- Holds two inductive switches that see the top and bottom of a lift's travel.
- Datum: a vertical guide post's axis, at the steel floor plate.
- Target: a steel disc on the post, 36 mm in diameter and 6 mm thick. Its middle is 47 mm up at the bottom of the stroke and 107 mm at the top.
- Switches: M8 x 1, 40 mm long, range 2 mm, each held by two nuts 13 mm across flats and 4 mm thick.
- The lift table's underside is 116 mm above the floor.
- A power converter takes up the floor within 27 mm of the axis.
- No load but the switches, 15 g each. 60 a year.

Two switches 60 mm apart on one upright need only an angle of sheet. It is 4 mm S235, 32 mm wide, laser-cut and bent once, then zinc plated.

The upright's face stands 28 mm from the post's axis, just clear of the converter, and the foot points away from it. For a 1 mm gap to the disc's rim, each switch stands 28 - 18 - 1 = 9 mm out of the face. That leaves room for its 4 mm nut.

The 8.5 mm switch holes are at 47 and 107 mm, level with the disc at each end of the stroke. The upright ends at 114 mm, 2 mm under the table. Two M5 screws in the 42 mm foot, 12 mm apart, hold it and keep it from turning.

The part in CadQuery (millimetres):

```python
"""Sensor bracket. Its origin is on top of the floor plate, in the upright's face towards the post; the post's axis is at x = -28."""

import cadquery as cq

BASE_Z = 30
BASE_T = 8
FLOOR_Z = BASE_Z + BASE_T
STROKE = 60
OVERRUN = 3
LIFT_UP = 20  # what is left of the stroke above carrying height
LIFT_DOWN = LIFT_UP - STROKE
TABLE_Z = 154
STOP_DISC = (36, 6)
GUIDE_BUSH = (32, 30, 39, 3)  # outside, length, flange, flange thickness
POST_Z = TABLE_Z - GUIDE_BUSH[3] - OVERRUN - LIFT_UP
SENSOR_BRACKET = (32, 114, 42, 4)
SENSOR_FOOT_SCREWS = (23, 35)
SENSOR_Z = [POST_Z - STOP_DISC[1] / 2 + travel for travel in (LIFT_DOWN, LIFT_UP)]  # each faces a stop disc's rim at one end of the stroke
CLEAR = {3: 3.4, 4: 4.5, 5: 5.5, 6: 6.6, 8: 9, 10: 11}
SENSOR_HOLE = 8.5

width, height, foot, t = SENSOR_BRACKET
bracket = (
    cq.Workplane("XZ")
    .polyline([(0, 0), (foot, 0), (foot, t), (t, t), (t, height), (0, height)])
    .close()
    .extrude(width / 2, both=True)
    .edges(cq.selectors.NearestToPointSelector((t, 0, t)))
    .fillet(t)
    .edges(cq.selectors.NearestToPointSelector((0, 0, 0)))
    .fillet(2 * t)
)
foot_holes = (
    cq.Workplane("XY")
    .pushPoints([(x, 0) for x in SENSOR_FOOT_SCREWS])
    .circle(CLEAR[5] / 2)
    .extrude(t)
)
sensor_holes = (
    cq.Workplane("YZ")
    .pushPoints([(0, z - FLOOR_Z) for z in SENSOR_Z])
    .circle(SENSOR_HOLE / 2)
    .extrude(t)
)

result = bracket.cut(foot_holes).cut(sensor_holes)
```
